This piece carries the front axle of a 100 kg indoor robot: the steered wheels' kingpins hang from it, and the steering motor stands on it. Sizes are from its middle; y runs across the robot.

- Kingpins: 12 mm, upright, at y ±192. Each has a 34 mm flange on the top face with two M5 screws 24 mm apart, fore and aft.
- Posts to a second beam below: 20 mm across, M8, at y ±143.
- Steering gearbox on top, in the middle: 32 mm pilot, four M5 screws on a 44 mm circle at 45°, put in from below.
- Two aluminium frame rails, 4.76 mm thick, stand on the top face at y ±95 and become one with it.
- Worst load at a kingpin: 450 N up and 0.8 kN sideways. The post beside it adds up to 30 N m of bending in the same sense.
- The wheel hubs sweep past 50 mm from each kingpin's axis.
- One per robot, 60 robots a year.

The rails have to be welded on, so I choose 5083-H111 plate, laser-cut flat. The rails are 5052, and 5356 filler suits both alloys. Welding pulls a beam out of true, so drilling waits until after it.

Bending at the rail sets the thickness: 450 N × 95 mm = 43 N m, plus 30 N m from the post. On 47 mm of width, 9.53 mm plate sees 103 MPa; half as thick, it would see 410 MPa. The yield beside the weld decides. Welding softens 5052-H32 to about 90 MPa, so a beam of the rails' own alloy would be stressed 14% too high there and would stay bent after the worst load. 5083-H111 keeps at least 125 MPa beside a weld, 21% more than the 103 MPa, but far too little for the half-thick plate. This spot still needs a load test.

The outline follows the parts it carries. The ends are 40 mm wide and rounded about the 34 mm flanges. The middle widens to 66 mm round the gearbox's 32.3 mm pilot hole. Overall length is 424 mm, which stops 20 mm outside each kingpin.

The flange screws go into M5 threads in the plate itself, nearly two diameters deep, so no nuts are needed underneath where the knuckle turns. The long edges, sharp in the program, are to be broken by 0.3 mm after cutting, since hands reach them from below.

The part in build123d (millimetres):

```python
"""Upper beam, of 5083-H111 plate; z = 0 is its underside."""

import math
from build123d import *

def polar(r, degrees):
    return r * math.cos(math.radians(degrees)), r * math.sin(math.radians(degrees))


def outline(points, grow=0):
    """A polygon; a third number at a corner is its radius."""
    turn = sum(a[0] * b[1] - a[1] * b[0] for a, b in zip(points, points[1:] + points[:1]))
    with BuildSketch() as sketch:
        Polygon(*[p[:2] for p in (points if turn > 0 else points[::-1])], align=None)
        for p in points:
            if len(p) > 2 and p[2]:
                fillet(sketch.vertices().sort_by_distance(p[:2])[0], p[2])
        if grow:
            offset(amount=grow, kind=Kind.INTERSECTION)
    return sketch.sketch


CLEAR = {3: 3.4, 4: 4.5, 5: 5.5, 6: 6.6, 8: 9}


def circle_of(pcd, count, start=0):
    return [polar(pcd / 2, start + 360 * k / count) for k in range(count)]


def pair(u, v):
    return [(u, v), (-u, v)]


BEAM = 9.53
KINGPIN_Y = 192
KINGPIN_D = 12
POST_Y = 143
STEER_SCREWS = circle_of(44, 4, 45)
KINGPIN_SCREWS = pair(12, 0)


def axle_beam():
    """The blank of both beams; y runs across the robot."""
    half = [(-20, KINGPIN_Y + 20, 19), (20, KINGPIN_Y + 20, 19), (20, 120, 40), (33, 40, 40)]
    with BuildPart() as beam:
        extrude(outline(half + [(x, -y, r) for x, y, r in half[:0:-1]] + [(-x, -y, r) for x, y, r in half[1:]] + [(-x, y, r) for x, y, r in half[:1:-1]]), amount=BEAM)
        with Locations((0, KINGPIN_Y), (0, -KINGPIN_Y)):
            Hole(KINGPIN_D / 2)
        with Locations((0, POST_Y), (0, -POST_Y)):
            Hole(CLEAR[8] / 2)
    return beam.part


with BuildPart() as beam:
    add(axle_beam())
    Hole(32.3 / 2)
    with Locations(*STEER_SCREWS):
        Hole(CLEAR[5] / 2)
    with Locations((0, KINGPIN_Y), (0, -KINGPIN_Y)), Locations(*KINGPIN_SCREWS):
        Hole(2.5)

result = beam.part
```
